Design the rear upper cover of a low warehouse robot, 624 mm wide, whose rear half folds 3 degrees against the front about an axis 42 mm above the floor, under the drive axle. Datum: the floor under the drive axle; x forward. The cover rides on the rear frame, from its skirt at 66 mm up, and is held at M5 threads 75 mm up at x = -140 and -306 on both sides. The front cover begins at x = 5.5. A turntable 516 mm in diameter turns on the robot's centre; its plate, 242 mm up, reaches 398 mm back, and 444 mm with its corners as it turns. The turntable's platform is pinned to the front half at x = 162 and linked to the rear half at x = -162, so it tilts by half the fold. The wheel surrounds have a radius of 126 mm about axles 100 mm up, with a flat top at 218. The battery, 410 mm wide, reaches 215 mm. At the tail, 450 mm back, a 120 x 44 mm charging socket sits in the middle at 146 mm, with a key switch and a release socket, both 21 mm wide, at y ±110, 88 mm up. It must come off for battery changes. 200 a year.

At 624 mm across and 200 a year I vacuum-form it in ABS, from 6 mm sheet down to about 3 mm, and rout the openings. The sides lean in by 1.5 degrees so that it leaves the form.

The gaps follow from the fold. At the top, 233 mm up, the cover moves 191 x sin 3° = 10 mm forward, so it ends 5.5 mm behind the axle and leaves 11 mm to the front cover. The opening for the turntable has a radius of 274 mm, 16 mm more than the turntable. The top lies 9 mm under the plate, because the tail also rises as the frame folds. At its rear edge, 410 mm back, the cover rises 410 x sin 3° = 21.5 mm and the plate (410 + 162) x sin 1.5° = 15 mm, which leaves 2.5 mm.

Round the wheel surround I leave 5 mm. With the plate just above it, the cover can't be lifted, so it slides off astern, and nothing hooks round the wheels. Four side screws free it.

At the tail, the socket's window is 2 mm larger all round, and two 26 mm holes pass the key switch and the release socket. All three stay on the frame when the cover comes off.

The model, in build123d:

```python
"""Rear shell."""

import functools
import math
from build123d import *

BOTH = (-1, 1)
CLEAR = {3: 3.4, 4: 4.5, 5: 5.5, 6: 6.6, 8: 9}  # ISO 273 medium
HALF_WIDTH = 312
FACET_START = (370, HALF_WIDTH)
FACET_END = (439, 205)
HALF_LENGTH = 450
CORNER_R = 24
DRAFT = 1.5
SLOPE = math.tan(math.radians(DRAFT))
FACET_ANGLE = math.degrees(math.atan2(FACET_END[0] - FACET_START[0], FACET_START[1] - FACET_END[1]))
SKIRT_TOP = 66
SHELL_WALL = 3
SHELL_BOTTOM = 67.5
SHELL_TOP = 233
SHELL_GAP = 11
LEDGE = (152, 164, 10)  # from z, to z, step inward
END_SHOULDER = (202, 26)  # from z, step inward
SIDE_SHOULDER = (218, 12)
BLEND = 3
SCOOP_Z, SCOOP_HALF, SCOOP_RUN, SCOOP_ANGLE = 207, 190, 22, 40
SHELL_OPENING_R, PLUG_NOTCH_AT, PLUG_NOTCH_R = 274, (215, 140), 38  # the notch falls in the front cover only
SHELL_SCREW_X = (140, 306)
SHELL_SCREW_Z = 75
SOCKET_Z, SOCKET_SIZE = 146, (120, 44)
KEY_AT, RELEASE_AT = (110, 88), (-110, 88)
WHEEL_D = 200
AXLE_Z = WHEEL_D / 2
ARCH_R = (105, 126)
ARCH_TOP = 218
ARCH_GAP = {1: 2, -1: 5}  # to the front shell, and to the rear one, which swings


def polygon(points, plane=Plane.XY):
    """A face through points (u, v) or (u, v, corner radius)."""
    with BuildSketch() as outline:
        flat = [p[:2] for p in points]
        turning = sum(a[0] * b[1] - a[1] * b[0] for a, b in zip(flat, flat[1:] + flat[:1]))
        Polygon(*(flat if turning > 0 else flat[::-1]), align=None)
        for u, v, radius in (p for p in points if len(p) == 3):
            fillet(outline.vertices().sort_by_distance((u, v, 0))[0], radius)
    return plane * outline.sketch.face()


def plan(z, side_in, end_in, start, radius=CORNER_R):
    """One half of the body in plan at height z, from x = start, set in from the sides and from facets and end."""
    tilt = math.radians(FACET_ANGLE)
    sag = HALF_LENGTH - FACET_END[0]
    bow = (FACET_END[1] ** 2 + sag ** 2) / (2 * sag)
    centre = HALF_LENGTH - bow
    facet = (FACET_START[0] - centre) * math.cos(tilt) + FACET_START[1] * math.sin(tilt) - end_in
    y0 = HALF_WIDTH - side_in
    x0 = centre + (facet - y0 * math.sin(tilt)) / math.cos(tilt)
    meet = tilt - math.acos(facet / (bow - end_in))
    x1, y1 = centre + (bow - end_in) * math.cos(meet), (bow - end_in) * math.sin(meet)
    with BuildSketch() as outline:
        with BuildLine():
            Polyline((x1, y1), (x0, y0), (start, y0), (start, -y0), (x0, -y0), (x1, -y1))
            ThreePointArc((x1, -y1), (HALF_LENGTH - end_in, 0), (x1, y1))
        make_face()
        fillet(outline.vertices().filter_by(lambda v: v.X > start + 1), radius)
    face = outline.sketch.face()
    return Pos(0, 0, z) * (face if face.normal_at().Z > 0 else -face)


def lean(z):
    """How far the drafted skin stands in at height z."""
    return (z - SKIRT_TOP) * SLOPE


def skin_line(knees, wall):
    """Knees (z, inset) of the skin, or of the surface a wall's thickness inside it."""
    slopes = [(b[1] - a[1]) / (b[0] - a[0]) for a, b in zip(knees, knees[1:])]
    lines = [(m, a[1] - m * a[0] + wall * math.hypot(1, m)) for a, m in zip(knees, slopes)]
    heights = [(d - c) / (m - n) for (m, c), (n, d) in zip(lines, lines[1:])]

    def inset(z):
        total = lines[0][0] * z + lines[0][1]
        for h, m, n in zip(heights, slopes, slopes[1:]):
            total += (n - m) * (max(z - h, 0) if abs(z - h) >= BLEND else (z - h + BLEND) ** 2 / (4 * BLEND))
        return total

    return heights, inset


@functools.cache
def shell_body(wall=0, start=SHELL_GAP / 2, bottom=SHELL_BOTTOM):
    """The solid form of a shell; with a wall, the room inside it."""
    z0, z1, step = LEDGE
    end_knees, end_in = skin_line([(z, lean(z) + s) for z, s in ((0, 0), (z0, 0), (z1, step), (END_SHOULDER[0], step), (SHELL_TOP, step + END_SHOULDER[1]))], wall)
    side_knees, side_in = skin_line([(z, lean(z) + s) for z, s in ((0, 0), (SIDE_SHOULDER[0], 0), (SHELL_TOP, SIDE_SHOULDER[1]))], wall)
    levels = [bottom, *(h + k * BLEND for h in sorted(end_knees + side_knees) for k in BOTH), SHELL_TOP - wall]
    tilt = math.radians(SCOOP_ANGLE)
    with BuildPart() as body:
        for k, (low, high) in enumerate(zip(levels, levels[1:])):
            heights = (low, (low + high) / 2, high) if k % 2 else (low, high)
            loft([plan(z, side_in(z), end_in(z), start, CORNER_R - wall) for z in heights], ruled=not k % 2)
        for side in BOTH:
            out = Vector(0, side * math.cos(tilt), math.sin(tilt))
            foot = Vector(0, side * (HALF_WIDTH - lean(SCOOP_Z)), SCOOP_Z) - out * wall
            scoop = [(-SCOOP_HALF, 0), (SCOOP_HALF, 0), (SCOOP_HALF + 3 * SCOOP_RUN, 21), (-SCOOP_HALF - 3 * SCOOP_RUN, 21)]
            extrude(polygon(scoop, Plane(foot, x_dir=(1, 0, 0), z_dir=Vector(1, 0, 0).cross(out))), amount=60, both=True, mode=Mode.SUBTRACT)
    return body.part


def arch_outline(gap=0):
    """The wheel arch from the side, about the axle."""
    with BuildSketch() as outline:
        Circle(ARCH_R[1] + gap)
        with Locations((0, ARCH_TOP - AXLE_Z + 1.2 * gap)):
            Rectangle(300, 50, align=(Align.CENTER, Align.MIN), mode=Mode.SUBTRACT)
    return outline.sketch.face()


def arch_cutout(end):
    """A shell's opening for the arch; it is nowhere narrower than the arch, so that nothing hooks round the wheel."""
    with BuildSketch() as cutout:
        add(arch_outline(ARCH_GAP[end]))
        Rectangle(2 * ARCH_R[1] + 1, 2 * ARCH_R[1], align=(Align.CENTER, Align.MAX))
    return cutout.sketch.face()


def shell_screw_planes(end):
    """Where the shell screws bear, square to the drafted side."""
    return [Plane((end * x, side * (HALF_WIDTH - lean(SHELL_SCREW_Z)), SHELL_SCREW_Z), x_dir=(1, 0, 0), z_dir=(0, side, SLOPE)) for side in BOTH for x in SHELL_SCREW_X]


def shell_opening():
    with BuildSketch() as opening:
        Circle(SHELL_OPENING_R)
        with Locations(PLUG_NOTCH_AT):
            Circle(PLUG_NOTCH_R)
    return opening.sketch.face()


def shell_blank(end):
    """A formed shell with its wheel arches, turntable opening and screw holes. Both shells come off one tool."""
    turn = Rot(0, 0, 90 - 90 * end)
    with BuildPart() as shell:
        add(turn * shell_body())
        add(turn * shell_body(SHELL_WALL, 0, SHELL_BOTTOM - 2), mode=Mode.SUBTRACT)
        extrude(Plane.XZ * Pos(0, AXLE_Z) * arch_cutout(end), amount=HALF_WIDTH + 5, both=True, mode=Mode.SUBTRACT)
        extrude(Pos(0, 0, SHELL_TOP) * shell_opening(), amount=10, both=True, mode=Mode.SUBTRACT)
        with Locations(*shell_screw_planes(end)):
            Hole(CLEAR[5] / 2, 2 * SHELL_WALL)
    return shell.part


def rear_shell_windows():
    """Openings for the charging socket, the key and the release socket, in y and z"""
    with BuildSketch() as windows:
        with Locations((0, SOCKET_Z)):
            RectangleRounded(SOCKET_SIZE[0] + 4, SOCKET_SIZE[1] + 4, 6)
        with Locations(KEY_AT, RELEASE_AT):
            Circle(13)
    return windows.sketch


with BuildPart() as shell:
    add(shell_blank(-1))
    extrude(Plane.YZ.offset(-HALF_LENGTH) * rear_shell_windows(), amount=30, mode=Mode.SUBTRACT)

result = shell.part
```
